- Needed: 3,000 a year, for the finger tails of a small air gripper.
- The roller carries the push of a hardened steel cone into the finger and must roll, not slide.
- Pin: hardened and ground, 3 mm across, fixed in a fork 2.5 mm wide. The fork's back is 3.8 mm from the pin's centre.
- Cone: 60° included angle. Its surface passes 3.5 mm from the pin's centre, with its axis square to the pin. The contact wanders between cone diameters of 9.9 and 16.1 mm.
- Load: up to 66 N at 6 bar, 93 N at 8 bar. Motion is a few millimetres back and forth, 1.6 million times a year.
- Greased once a year; air up to 50 °C.

A straight rim would touch the round cone at little more than a point. I grind the rim hollow instead, so that it wraps round the cone. Square to its slope, the cone's radius at the contact is r / cos 30°, which grows from 5.7 to 9.3 mm over the travel. The hollow's radius is 9.5 mm, just above the largest, so the middle of the rim carries the load and not its edges. I estimate a contact pressure at 6 bar of 1100 MPa where the cone is 14.3 mm across and up to 1600 MPa toward its small end. That calls for through-hardened 100Cr6.

The waist is 7 mm across, as the pin's distance from the cone demands. The width of 2.3 mm leaves 0.1 mm on each side in the fork. The bore is 0.03 mm over the pin, for grease. The roller is turned and drilled soft, hardened, then ground in the bore and on the rim.

The part in build123d (millimetres):

```python
"""Roller."""

from build123d import *

PIN_PLAY = 0.03                                     # the bore is ground so much over the pin's size
ROLLER_D, ROLLER_W, ROLLER_CHAMFER = 7, 2.3, 0.2
ROLLER_HOLLOW = 9.5                                 # radius across its rim, which hugs the cone: 1100 MPa at 6 bar where the cone is 14.3 across
AXLE_D = 3

with BuildPart() as roller:
    with BuildSketch(Plane.XZ) as half:
        with Locations(((AXLE_D + PIN_PLAY) / 2, 0)):
            Rectangle(ROLLER_D / 2, ROLLER_W, align=(Align.MIN, Align.CENTER))
        with Locations((ROLLER_D / 2 + ROLLER_HOLLOW, 0)):
            Circle(ROLLER_HOLLOW, mode=Mode.SUBTRACT)
        chamfer(half.vertices(), ROLLER_CHAMFER)
    revolve(axis=Axis.Z)

result = roller.part
```
